A robot arm's claw servo stands beside the forearm in two equal brackets, one above the other; you design the bracket. Datum: servo axis, x toward the fingertips, y toward the forearm.

The servo's case is 22.8 x 12.2 mm, long side on x, with the axis 6.1 mm from its front end. There a flat lead, 3.3 mm wide, comes out, and the lower bracket has to slip on past it. The forearm's face is at y = 14. It is 3 mm thick, and behind it lies the 3 mm fixed finger; both have slots of 6.2 x 3.2 mm at x = -16 and 1.5. A stiffening strip, 22 mm long, is glued across the outer edges of both brackets from x = -18 to 4, at y = -11.

The servo stalls at 0.18 N m, and that must reach the fixed finger without peeling glue. Two a year.

The stall torque arrives as a push on one tab and a pull on the other. They are 17.5 mm apart, so 0.18 / 0.0175 = 10 N, or 5 N for each bracket. I let the tabs run 6 mm deep, through forearm and fixed finger. The glue round them is loaded in shear over some 100 mm², and no flat face is peeled.

Laser-cut 3 mm card suits the slots. The tabs are 6 mm wide. The window is 23.3 x 12.7 mm, with a notch of 1.5 x 4.5 mm in front for the lead.

Round the window I keep about 5 mm of card in front, behind and outside, and 7.6 mm toward the forearm. The body thus runs from x = -22 to 13 and out to y = -11, where the strip is glued. The outer corners are cut at 4 mm behind and 8 mm in front, which leaves the outer edge straight for 23 mm, enough for the strip. The thinnest place is the window's front outer corner, with 2.3 mm of card.

The model, in build123d:

```python
"""Claw shelf."""

from functools import cache
from build123d import *

BOARD = 1.5
T = 2 * BOARD  # for the links and what else carries the arm in bending
CASE_L, CASE_W = 22.8, 12.2
AXIS_FROM_END = 6.1  # the lead leaves at this end, +x
CASE_MID = AXIS_FROM_END - CASE_L / 2
WINDOW, LEAD_NOTCH = (CASE_L + 0.5, CASE_W + 0.5), (1.5, 4.5)  # seat of a micro servo
CLAW_OUT = 14
SHELF_REAR, SHELF_FRONT, SHELF_OUT = -22, 13, 11  # from the claw's axis
SHELF_REAR_CLIP, SHELF_FRONT_CLIP = 4, 8
SHELF_TABS, SHELF_TAB = (-16, 1.5), 6  # through forearm and fixed finger


def servo_seat():
    """About the servo's axis: the window for its case, and the notch through which its lead goes in."""
    with BuildSketch() as seat:
        with Locations((CASE_MID, 0)):
            Rectangle(*WINDOW)
        with Locations((CASE_MID + WINDOW[0] / 2, 0)):
            Rectangle(*LEAD_NOTCH, align=(Align.MIN, Align.CENTER))
    return seat.sketch


@cache
def make_claw_shelf():
    """Two of these hold the claw servo off the forearm; their tabs tie it to the fixed finger, so that the grip peels no face."""
    with BuildPart() as shelf:
        with BuildSketch():
            Polygon((SHELF_REAR, CLAW_OUT), (SHELF_REAR, SHELF_REAR_CLIP - SHELF_OUT), (SHELF_REAR + SHELF_REAR_CLIP, -SHELF_OUT),
                    (SHELF_FRONT - SHELF_FRONT_CLIP, -SHELF_OUT), (SHELF_FRONT, SHELF_FRONT_CLIP - SHELF_OUT), (SHELF_FRONT, CLAW_OUT), align=None)
            with Locations(*[(x, CLAW_OUT) for x in SHELF_TABS]):
                Rectangle(SHELF_TAB, 2 * T, align=(Align.CENTER, Align.MIN))
        extrude(amount=T)
        extrude(servo_seat(), amount=T, mode=Mode.SUBTRACT)
    return shelf.part


result = make_claw_shelf()
```
